Beside the base of a router, a drag chain 150 mm wide and 76 mm high feeds hoses to the moving table. This part carries the chain's lower run and a vacuum valve block. Distances are forward from the bridge's face and sideways from the chain's centre line. The chain's fixed end has two M5 holes 595 mm forward, at ±55 mm, and the chain leads forward from there; its loop moves between about 1,450 and 2,510 mm. The valve block, 120 × 70 mm and 1.1 kg, has two M5 holes 370 mm forward, at ±52 mm. Three level steel arms cross underneath at 488, 787 and 1,482 mm. The chain weighs 7 kg and holds two 25 mm hoses and two 6 mm tubes. Chips and dust fall on it. We build 30 machines a year.

A long channel with a few holes suits laser cutting and two bends, with no tool to pay for. I use 3.04 mm DC01, stiff enough to span the arms and weldable to them.

The tray runs from 300 to 1,900 mm forward. Beyond its front end the chain carries itself for up to about 0.6 m; a longer tray would stand out into the operator's way.

It is 166 mm wide outside. The inner wall, 65 mm above the floor, runs the full length and guides the chain with about 5 mm of play. The outer wall stays only along the rear 230 mm, beside the valve block. Ahead of that it is cut away with 10 mm of the floor, so the chain can be laid in, and chips swept out, from the side. Four 5.5 mm holes take the chain end and the valves.

The model, in build123d:

```python
"""Right tray."""

from collections import namedtuple
from build123d import *

HEAVY_SHEET = 3.04
CLEARANCE = {3: 3.4, 4: 4.5, 5: 5.5, 6: 6.6, 8: 9, 10: 11, 12: 13.5, 16: 17.5}
COUNTERBORE = {3: 6.5, 4: 8.5, 5: 9.5, 6: 11, 8: 15, 10: 18, 12: 20.5, 16: 26}
Chain = namedtuple("Chain", "w h link")
TABLE_CHAIN = Chain(150, 76, 91)
END_LINK_L = 50
TRAY_W = 166
TRAY_WALL = 65
TRAY_TAB = 230
TRAY_Y = (-1900, -300)
Y_CHAIN_FIXED = -620
MANIFOLD_Y = -370
MANIFOLD_SCREWS = (-52, 52)
UP = (0, 0, 1)
BACK = (0, 1, 0)
CUT = Mode.SUBTRACT
HANG = (Align.CENTER, Align.CENTER, Align.MAX)


def span(size, middle=0):
    return middle - size / 2, middle + size / 2


def at_z(z, points):
    return [(x, y, z) for x, y in points]


def shifted(points, du, dv):
    return [(u + du, v + dv) for u, v in points]


def facing(way, points):
    """A place at each point, its z along the way."""
    return [Location(Plane(point, z_dir=way)) for point in points]


def block(x, y, z, mode=Mode.ADD):
    with Locations((min(x), min(y), min(z))):
        Box(abs(x[1] - x[0]), abs(y[1] - y[0]), abs(z[1] - z[0]), align=Align.MIN, mode=mode)


def drill(way, points, d, depth):
    """Holes into a face that looks along the way."""
    with Locations(*facing(way, points)):
        Cylinder(d / 2, depth, align=HANG, mode=CUT)


def clear(way, points, m, depth, sink=0):
    """Clearance holes for screws, counterbored if the head sinks."""
    drill(way, points, CLEARANCE[m], depth)
    if sink:
        drill(way, points, COUNTERBORE[m], sink)


def folded(plane, line, t, r):
    """The section of a bent sheet: the metal lies left of the line, and r is the inside radius."""
    near = [Vector(point) for point in line]
    left = [Vector(a.Y - b.Y, b.X - a.X).normalized() for a, b in zip(near, near[1:])]
    far = [p + (a + b) * (t / (1 + a.dot(b))) for p, a, b in zip(near, [left[0], *left], [*left, left[-1]])]
    inward = [a.cross(b).Z > 0 for a, b in zip(left, left[1:])]
    with BuildSketch(plane) as sketch:
        with BuildLine():
            FilletPolyline(*near, radius=[r + t * turn for turn in inward])
            FilletPolyline(*far, radius=[r + t * (not turn) for turn in inward])
            Line(near[0], far[0])
            Line(near[-1], far[-1])
        make_face()
    return sketch.sketch


def end_link_holes(chain):
    return [(x, END_LINK_L / 2) for x in span(chain.w - 40)]


hand = 1

half = TRAY_W / 2
with BuildPart() as tray:
    section = folded(Plane.XZ.offset(-TRAY_Y[0]), [(-half, TRAY_WALL), (-half, -HEAVY_SHEET), (half, -HEAVY_SHEET), (half, TRAY_WALL)], HEAVY_SHEET, 3)
    extrude(section, TRAY_Y[1] - TRAY_Y[0], dir=BACK)
    block((hand * (half - 10), hand * half), (TRAY_Y[0], TRAY_Y[1] - TRAY_TAB), (-HEAVY_SHEET, TRAY_WALL), CUT)
    clear(UP, at_z(0, shifted(end_link_holes(TABLE_CHAIN), 0, Y_CHAIN_FIXED) + [(x, MANIFOLD_Y) for x in MANIFOLD_SCREWS]), 5, HEAVY_SHEET)

result = tray.part
```
